Two of these blades make one clockwise rotor, seen from above, on a 250 g drone. Each swings freely on a shoulder screw 5.5 mm from the shaft: shoulder 3 mm across and 3.5 mm long, head 4 mm across and 1 mm high, standing on the motor's flat top. Its twin's screw is 11 mm away. The next rotor's shaft is 128 mm off and turns an equal rotor, so the tip must stay within 62 mm of its own shaft. The pair must lift 0.62 N in hover near 10,000 rpm and about 1.2 N at 13,900 rpm. Blades meet grass and fingers, and the owner replaces them. Yearly need: 400,000.

Hover power falls as the disc grows, so I use most of the room: the blade reaches 54 mm from its pivot, 59.5 mm from the shaft. The chord is widest at 14 mm, about 20 mm out, and narrows to 4.5 at the tip. The pitch eases from 18° near the root to 9°, because the tip moves faster through the air.

The blade is moulded in nylon with 30 % glass, which is stiff and cheap enough to throw away. From 14 mm out the trailing edge is 0.35 mm, so that the mould fills; a thinner one would waste less power.

The hub is 5.8 mm across. At full speed about 0.84 g at 28 mm pulls 0.00084 × 0.028 × 1,456² = 50 N. The two sides of the eye, 1.27 × 3.3 mm each, carry 6 MPa. The bore is 3.2 mm with 0.2 mm of play along the shoulder, so the blade swings out by itself. The screw's head sinks into a counterbore.

The model, in CadQuery:

```python
"""Clockwise blade."""

import math
import cadquery as cq

GAP = 0.05  # from the motor's flat top up to the hub's foot
HUB_D = 5.8
HUB_H = 4.4
BLADE_Z = 3.15
BLADE = [(1, 2.2, -2.2, 6, 1.8), (5, 2.9, -3.0, 17, 1.55), (9, 4.6, -5.9, 18, 1.3), (14, 5.9, -7.8, 17.5, 1.15), (20, 6.3, -7.8, 16.5, 1.05),
         (30, 6.0, -6.9, 14, 1.0), (40, 5.0, -5.4, 11.5, 1.0), (48, 3.6, -3.8, 10, 0.95), (54, 1.9, -2.6, 9, 0.9)]
BLADE_EDGE, CAMBER = 0.35, 0.035  # the trailing edge; the camber's share of the chord
AEROFOIL = [(0, 0, 0), (0, 0, 0.65), (0.05, 0.3, 0.6), (0.5, 2.5, 0.35), (0.96, 0.3, 0.72)]  # control points in shares of chord, camber and thickness; full far aft
SHOULDER_D = 3.0
SHOULDER_L = 3.5
BLADE_HEAD = (4.0, 1.0)


def lathed(*profile):
    """A round body through (diameter, height) pairs, about the Z axis."""
    points = [(0, profile[0][1]), *((d / 2, z) for d, z in profile), (0, profile[-1][1])]
    return cq.Workplane("XZ").polyline(points).close().revolve(360, (0, 0), (0, 1))


def between(rows, s):
    """The row at s, on smooth curves that pass through the rows and never overshoot them."""
    steps = [b[0] - a[0] for a, b in zip(rows, rows[1:])]
    rates = [[(v - u) / h for u, v in zip(a, b)] for a, b, h in zip(rows, rows[1:], steps)]
    slopes = [rates[0], *([2 * p * q / (p + q) if p * q > 0 else 0 for p, q in zip(a, b)] for a, b in zip(rates, rates[1:])), rates[-1]]
    k = min(max(sum(r[0] <= s for r in rows) - 1, 0), len(steps) - 1)
    t, h = (s - rows[k][0]) / steps[k], steps[k]
    return [(1 + 2 * t) * (1 - t) ** 2 * a + t * (1 - t) ** 2 * h * p + t * t * (3 - 2 * t) * b + t * t * (t - 1) * h * q
            for a, b, p, q in zip(rows[k], rows[k + 1], slopes[k], slopes[k + 1])]


def stations(rows, count):
    return [between(rows, rows[0][0] + (rows[-1][0] - rows[0][0]) * k / (count - 1)) for k in range(count)]


def blade_section(row):
    """The aerofoil at one station, with a round nose and a fine trailing edge."""
    x, lead, trail, pitch, t = row
    rise, camber = math.tan(math.radians(pitch)), CAMBER * (lead - trail)
    point = lambda y, lift: cq.Vector(x, y, BLADE_Z - camber + y * rise + lift)
    edge = BLADE_EDGE / 2 + 0.5 * max(t - 1.15, 0)
    upper, lower = ([*(point(lead + (trail - lead) * aft, arch * camber + s * half * t) for aft, arch, half in AEROFOIL), point(trail, s * edge)] for s in (1, -1))
    return cq.Wire.assembleEdges([
        cq.Edge.makeBezier(upper),
        cq.Edge.makeLine(upper[-1], lower[-1]),
        cq.Edge.makeBezier(lower[::-1]),
    ])


def make_blade_ccw():
    """It turns anticlockwise seen from above; its mirror image, made below, is the clockwise blade.
    The screw's axis is x = y = 0, 5.5 from the shaft; z = 0 is the motor's flat top."""
    head_d, head_h = BLADE_HEAD
    blade = cq.Solid.makeLoft([blade_section(row) for row in stations(BLADE, 22)])
    return (
        cq.Workplane(obj=blade)
        .union(lathed((HUB_D - 0.1, GAP), (HUB_D, BLADE_Z), (HUB_D - 0.05, HUB_H - 0.3), (HUB_D - 0.5, HUB_H)))
        .cut(lathed((SHOULDER_D + 0.25, 0), (SHOULDER_D + 0.2, SHOULDER_L - 0.15), (head_d + 0.2, SHOULDER_L - 0.15), (head_d + 0.25, HUB_H + 1)))
    )


result = make_blade_ccw().mirror("XZ")
```
